At 800 rpm this disc has to throw seed off its rim at 9 m/s or more, to sow a wide band under a drone. Heights are from the underside of the spreader's floor, on the disc's axis. An 8 mm shaft with a flat 3.2 mm from its centre comes down to −23.7 mm, with an M4 thread in its end; the bearing above it has a 10.6 mm inner ring whose lower face is at −9.5 mm. A fixed boss, 10 mm across, hangs to −9 mm at a radius of 30 mm. Seed lands between radii of 26 and 45 mm. Drive torque is 0.25 N m, and stones turn up in the seed. Yearly quantity: 8,000.

Throwing speed sets the diameter: at 800 rpm, 224 mm gives 0.112 × 83.8 = 9.4 m/s at the rim. Unfilled PA6 is tough where stones strike, and tougher than a glass-filled grade.

Eight straight vanes, 2 mm thick, stand on a 2.5 mm plate. They rise 11 mm above it where the seed moves outwards, and slope down to 6 mm at the rim, where the layer is thin. Inside a radius of 36 mm they are only 4.5 mm high, which lets them pass 1 mm under the fixed boss.

The hub's upper end is as wide as the bearing's inner ring and touches nothing else. A screw and washer below pull the hub up against that ring, and a flat in the bore takes the torque. Everything draws along the axis, so the mould needs no slides.

CAD program (build123d, mm):

```python
"""Spreader disc."""

import math
from build123d import *

UP = (0, 0, 1)
DRAFT = 1.0
FLOOR_T = 2.5
MODULE = 1
DISC_TEETH = 22
IDLER_TEETH = 38
IDLER_BOSS_D = 10
IDLER_BOSS_END = -9
VANE_GAP = 1
DISC_SHAFT_D = 8
DISC_SHAFT_FLAT = 3.2
SMALL_RING = 10.6
SMALL_BEARING_Z = (-9.5, -2.5)
DISC_D, DISC_Z, DISC_HUB_END, VANES, VANE_H = 224, -17, -24, 8, 13.5


def tan(degrees):
    return math.tan(math.radians(degrees))


IDLER_Y = MODULE * (DISC_TEETH + IDLER_TEETH) / 2


def oblong(length, width, radius, x=0, y=0):
    return [(x + a * length / 2, y + b * width / 2, radius) for a, b in ((1, 1), (-1, 1), (-1, -1), (1, -1))]


def outline(corners, inset=0, z=0, at=Location()):
    """The sketch of an outline, drawn in by inset, at height z of a place."""
    points, arcs = [Vector(x, y, z) for x, y, _ in corners], []
    for k, (point, (_, _, radius)) in enumerate(zip(points, corners)):
        before, after = (point - points[k - 1]).normalized(), (points[(k + 1) % len(points)] - point).normalized()
        turn = math.atan2(before.cross(after).Z, before.dot(after))
        inward = Vector(UP).cross(before + after).normalized()
        point = point + inward * (inset / math.cos(turn / 2))
        radius = max(radius - math.copysign(1, turn) * inset, 0.3) if radius else 0
        reach = radius * abs(math.tan(turn / 2))
        arcs.append((point - before * reach, point + inward * math.copysign(radius / math.cos(turn / 2) - radius, turn), point + after * reach))
    edges = []
    for k, arc in enumerate(arcs):
        edges += [Edge.make_line(arcs[k - 1][2], arc[0])] + ([Edge.make_three_point_arc(*arc)] if corners[k][2] else [])
    return Face(Wire(edges)).moved(at)


def lofted(corners, levels, at=Location(), mode=Mode.ADD):
    """An outline carried through levels (z, inset)."""
    loft([outline(corners, inset, z, at) for z, inset in levels], ruled=True, mode=mode)


def drafted(corners, z0, z1, parting=None, draft=DRAFT, at=Location(), mode=Mode.ADD):
    """An outline that is full size at the parting (z0 if none is named) and leans in from there."""
    parting = z0 if parting is None else parting
    lofted(corners, [(z, abs(z - parting) * tan(draft)) for z in sorted({z0, parting, z1})], at, mode)


def turned(profile, at=(0, 0, 0), along=UP, mode=Mode.ADD):
    plane = Plane(at, z_dir=along)
    sketch = Face(Wire.make_polygon([plane.from_local_coords((r, 0, z)) for r, z in profile]))
    return revolve(sketch, Axis(at, along), mode=mode)


def flatted(d, flat, z0, z1, mode=Mode.ADD, draft=0, flats=1):
    """A round shaft or bore with one flat or two."""
    with BuildSketch(Plane.XY.offset(z0)) as section:
        Circle(d / 2)
        with PolarLocations(flat + d / 2, flats):
            Rectangle(d, d, mode=Mode.SUBTRACT)
    extrude(section.sketch, z1 - z0, taper=draft, mode=mode)


r, top, low, step = DISC_D / 2, DISC_Z + VANE_H, IDLER_BOSS_END - VANE_GAP, IDLER_Y + IDLER_BOSS_D / 2 + VANE_GAP
with BuildPart() as disc:
    for k in range(VANES):
        drafted(oblong(r - 17, 2, 0.8, (r + 15) / 2), DISC_Z + 1, top, at=Rot(0, 0, 360 * k / VANES))
    turned([(r / 2, top), (r, top - 5), (r, top)], mode=Mode.SUBTRACT)
    turned([(0, low), (step, low), (step + 4, top), (0, top)], mode=Mode.SUBTRACT)  # clears the idler's boss
    turned([(0, DISC_HUB_END), (6.8, DISC_HUB_END), (7, DISC_Z), (r, DISC_Z), (r - 0.05, DISC_Z + FLOOR_T), (7, DISC_Z + FLOOR_T), (6.8, SMALL_BEARING_Z[0] - 1),
            (SMALL_RING / 2, SMALL_BEARING_Z[0] - 1), (SMALL_RING / 2 - 0.1, SMALL_BEARING_Z[0]), (0, SMALL_BEARING_Z[0])])
    flatted(DISC_SHAFT_D + 0.1, DISC_SHAFT_FLAT + 0.05, DISC_HUB_END, 0, Mode.SUBTRACT)

result = disc.part
```
